- Last wheel of a gearbox: it turns the hollow output shaft.
- Mates with a 16-tooth pinion, module 2, 10° right-hand helix, profile shift +0.4, 36 mm wide, at 87.33 mm centres. The ratio is 70 : 16.
- Sits on a 68.08 mm shaft seat. The first 6.5 mm of the seat is a 67.95 mm pilot.
- A key 18 mm wide stands 4 mm out of the shaft.
- A 74 mm shoulder and a 74 mm spacer hold it from both sides, 34 mm apart.
- Load: 300 N m at 209 rpm, 700 N m at starts, both ways.
- Runs in splashed oil.
- Must enter the box through an opening 56 mm high.
- Tooth flanks cannot be ground in our shop.
- 1,500 a year.

At 700 N m the teeth carry 700 / 0.0711 = 9.8 kN, so the wheel is case-hardened 16MnCr5 and uses the full 34 mm between its neighbours. It is hobbed with 70 left-hand teeth and a profile shift of −0.4, which balances the pinion's and keeps the centres. After hardening the flanks are tumbled and the bore is ground.

The 68 mm bore grips the seat by 0.08 mm. Its 1 mm lead-in and the shaft's pilot let the wheel find the key before the press fit begins. The keyway is broached 4.4 mm deep.

A solid disc would carry idle steel. A recess 16 mm wide and 12 mm deep in each face takes out about 1 kg. It leaves a 10 mm web, nearly 7 mm of rim under the tooth roots and 5.6 mm of hub at the keyway's corners.

CAD program (CadQuery, mm):

```python
"""Output wheel."""

import math
import cadquery as cq

LEAD_IN = 1
PRESSURE_ANGLE = 20
TOOTH_PLAY = 0.08  # off each helical tooth
FINAL_MODULE = 2
FINAL_HELIX = 10
OUTPUT_TEETH = 70
FINAL_SHIFT = 0.4


def pitch_d(module, teeth, helix):
    return module * teeth / math.cos(math.radians(helix))


def twist(module, teeth, helix):
    """Degrees that a helical tooth turns in one millimetre."""
    return math.degrees(2 * math.tan(math.radians(helix)) / pitch_d(module, teeth, helix))


def polar(radius, angle):
    return radius * math.cos(math.radians(angle)), radius * math.sin(math.radians(angle))


OUTPUT_KEY = (18, 11, 32, 7, 4.4)  # DIN 6885: width, height, length, depth in the shaft, depth in the hub
HOLLOW_WHEEL_D = 68
OUTPUT_WHEEL_W = 34
WEB_R, WEB_W, WEB_DEPTH, WEB_FILLET = 53, 16, 12, 2  # the output wheel is recessed on both faces


def keyway(width, reach, z, length):
    """A hub's keyway, toward +x."""
    return cq.Workplane("XY", origin=(0, 0, z)).box(reach, width, length, centered=(False, True, False))


def helical_teeth(module, teeth, helix, shift, z, width):
    """An involute gear body from z up; there a tooth stands on +x."""
    radius = pitch_d(module, teeth, helix) / 2
    pressure = math.atan(math.tan(math.radians(PRESSURE_ANGLE)) / math.cos(math.radians(helix)))
    base, root, tip = radius * math.cos(pressure), radius - module * (1.25 - shift), radius + module * (1 + shift)
    at_base = (math.pi / 2 + 2 * shift * math.tan(math.radians(PRESSURE_ANGLE))) / teeth - TOOTH_PLAY / radius / 2 + math.tan(pressure) - pressure
    radii = [root + (tip - root) * (k / 5) ** 1.5 for k in range(6)]  # the root lies outside the base circle
    flank = [(r, math.degrees(at_base - math.tan(math.acos(base / r)) + math.acos(base / r))) for r in radii]
    step, foot = 360 / teeth, flank[0][1]
    outline = cq.Workplane("XY", origin=(0, 0, z)).moveTo(*polar(root, -foot))
    for k in range(teeth):
        turn = k * step
        outline = (
            outline
            .spline([polar(r, turn - half) for r, half in flank[1:]], includeCurrent=True)
            .threePointArc(polar(tip, turn), polar(tip, turn + flank[-1][1]))
            .spline([polar(r, turn + half) for r, half in flank[-2::-1]], includeCurrent=True)
            .threePointArc(polar(root, turn + step / 2), polar(root, turn + step - foot))
        )
    return outline.close().twistExtrude(width, width * twist(module, teeth, helix), combine=False)


bore_r = HOLLOW_WHEEL_D / 2
bore = (
    cq.Workplane("XZ")
    .polyline([
        (0, 0),
        (bore_r + LEAD_IN, 0),
        (bore_r, LEAD_IN),
        (bore_r, OUTPUT_WHEEL_W - LEAD_IN),
        (bore_r + LEAD_IN, OUTPUT_WHEEL_W),
        (0, OUTPUT_WHEEL_W),
    ])
    .close()
    .revolve(360, (0, 0), (0, 1))
)

recess = (
    cq.Workplane("XY", origin=(0, 0, -WEB_DEPTH))
    .circle(WEB_R + WEB_W / 2)
    .circle(WEB_R - WEB_W / 2)
    .extrude(2 * WEB_DEPTH)
    .edges("%CIRCLE")
    .fillet(WEB_FILLET)
)

result = (
    helical_teeth(FINAL_MODULE, OUTPUT_TEETH, -FINAL_HELIX, -FINAL_SHIFT, 0, OUTPUT_WHEEL_W)
    .cut(bore)
    .cut(recess)
    .cut(recess.translate((0, 0, OUTPUT_WHEEL_W)))
    .cut(keyway(OUTPUT_KEY[0], HOLLOW_WHEEL_D / 2 + OUTPUT_KEY[4], 0, OUTPUT_WHEEL_W))
)
```
